Fixtures of up to 40 kg, changed often, seat on up to 165 mm of this turning table with M6 screws, four each on circles of 50 and 100 mm along the main axes and of 75 and 125 mm on the diagonals; 300 are made a year, and a 22 mm hole must stay clear. It lies on a shaft flange, whose face is zero: a 34 mm socket there is 7.5 mm deep, eight M4 threads lie on 111 mm, starting at 22.5 degrees, and a 4 mm pin at radius 54 and 11.25 degrees stands up 3.75 mm. Fixed coil ends rise to 3.25 mm between diameters 140 and 156, the fixed base's top is at -2.5 with a recess 186 mm across down to -4, dust must be kept out, and the table may reach up to 22 mm.

The load threads need depth, and the coil ends need room. So the table is 12 mm thick out to 136 mm, which takes in all sixteen threads and passes inside the coils, and only 6 mm thick above them, 2.75 mm clear.

Steel wire inserts line the M6 threads, because aluminium threads would wear with every change of fixture. Their holes are blind, so no chips fall into the motor.

The rim is 190 mm across and runs 0.7 mm above the base. A lip of 185 mm dips into the recess against dust.

A 34 mm spigot centres the table. Round it the underside is relieved by 0.3 mm out to 78 mm, so that the table bears under its eight M4 screws, whose heads sink 0.8 mm below the face.

It is turned from 6061 and milled. Seat and spigot are fine-turned in one chucking, and the top is ground lying on that seat. Hard anodising resists scratches.

CAD program (build123d, mm):

```python
"""Tabletop. z = 0 is the face that lies on the shaft's flange."""

import math
from build123d import *

HEIGHT = 60
APERTURE = 26
LEAD_IN = 0.5  # chamfer on the spigot's end
PILOT_PLAY = 0.05  # comes off the spigot's diameter
CLEARANCE = {2: 2.2, 2.5: 3, 3: 3.4, 4: 4.5}
DRILL_POINT = 140
BASE_H = 45.5
TABLE_D = 190
TABLE_T = 12  # face to the shaft's flange
TABLE_GAP = 0.7  # rim over the base
TABLE_CHAMFER = 2.5
APERTURE_CHAMFER = 1.3
TABLE_HUB_D = 136
TABLE_RELIEF = (78, 0.3)  # round the spigot, so that the table bears under its screws: diameter, depth
TABLE_WEB = 6  # 2.75 clear of the coil ends
LIP_OD = 185  # dust lip
LIP_ID = 181  # leaves the lip 2 thick
LIP_H = 1.6
SPIGOT_D = 34
SPIGOT_H = 7
LOAD_CIRCLES = ((50, 0), (75, 45), (100, 0), (125, 45))  # M6 load holes, four on each: diameter, first angle
INSERT_D = 7.3  # DIN 8140 holding thread for an M6 wire insert
INSERT_DRILL = 6.3
INSERT_TAP_DEPTH = 8.3
INSERT_DRILL_DEPTH = 9.9
TABLE_SCREW_PCD = 111
TABLE_SCREWS = 8
TABLE_SCREW_ANGLE = 22.5
TABLE_BORE = 8
TABLE_BORE_DEPTH = 4.8
TABLE_BORE_CHAMFER = 0.2
DOWEL_R = 54
DOWEL_ANGLE = 11.25
DOWEL_HOLE = 4.1  # slip hole for the flange's pin
DOWEL_DEPTH = 4.5  # blind, so that the pin cannot come out at the top
RIM_H = HEIGHT - BASE_H - TABLE_GAP


def polar(radius, angle):
    return radius * math.cos(math.radians(angle)), radius * math.sin(math.radians(angle))


def circle_of(diameter, count, first=0):
    return [polar(diameter / 2, first + k * 360 / count) for k in range(count)]


LOAD_HOLES = [at for diameter, first in LOAD_CIRCLES for at in circle_of(diameter, 4, first)]
TABLE_HOLES = circle_of(TABLE_SCREW_PCD, TABLE_SCREWS, TABLE_SCREW_ANGLE)
DOWEL_AT = polar(DOWEL_R, DOWEL_ANGLE)


def half_section(*corners):
    """The face to revolve about z, from corners (diameter, height) or (diameter, height, chamfer)."""
    with BuildSketch() as section:
        Polygon(*[(corner[0] / 2, corner[1]) for corner in corners], align=None)
        for diameter, height, size in (corner for corner in corners if len(corner) == 3):
            chamfer(section.vertices().sort_by_distance((diameter / 2, height, 0))[0], size)
    return Plane.XZ * section.sketch


def point_of(drill):
    return drill / 2 / math.tan(math.radians(DRILL_POINT / 2))


def blind_hole(drill, depth, thread=None, thread_depth=0):
    """What a drill, and then a tap or reamer, takes out below z = 0."""
    mouth = [(thread, 0), (thread, -thread_depth), (drill, -thread_depth)] if thread else [(drill, 0)]
    with BuildPart() as hole:
        revolve(half_section((0, 0), *mouth, (drill, -depth), (0, -depth - point_of(drill))), Axis.Z)
    return hole.part


rim, web, spigot = TABLE_T - RIM_H, TABLE_T - TABLE_WEB, SPIGOT_D - PILOT_PLAY
with BuildPart() as table:
    revolve(half_section(
        (APERTURE, TABLE_T, APERTURE_CHAMFER), (APERTURE, -SPIGOT_H), (spigot, -SPIGOT_H, LEAD_IN), (spigot, TABLE_RELIEF[1]), TABLE_RELIEF,
        (TABLE_RELIEF[0], 0), (TABLE_HUB_D, 0), (TABLE_HUB_D, web), (LIP_ID, web), (LIP_ID, rim - LIP_H), (LIP_OD, rim - LIP_H), (LIP_OD, rim),
        (TABLE_D, rim), (TABLE_D, TABLE_T, TABLE_CHAMFER)), Axis.Z)
    with Locations(*[(x, y, TABLE_T) for x, y in LOAD_HOLES]):
        add(blind_hole(INSERT_DRILL, INSERT_DRILL_DEPTH, INSERT_D, INSERT_TAP_DEPTH), mode=Mode.SUBTRACT)
    with Locations(*[(x, y, TABLE_T) for x, y in TABLE_HOLES]):
        CounterBoreHole(CLEARANCE[4] / 2, TABLE_BORE / 2, TABLE_BORE_DEPTH)
        CounterSinkHole(TABLE_BORE / 2, TABLE_BORE / 2 + TABLE_BORE_CHAMFER, TABLE_BORE_DEPTH, 90)
    with Locations(Location((*DOWEL_AT, 0), (180, 0, 0))):
        add(blind_hole(DOWEL_HOLE, DOWEL_DEPTH), mode=Mode.SUBTRACT)

result = table.part
```
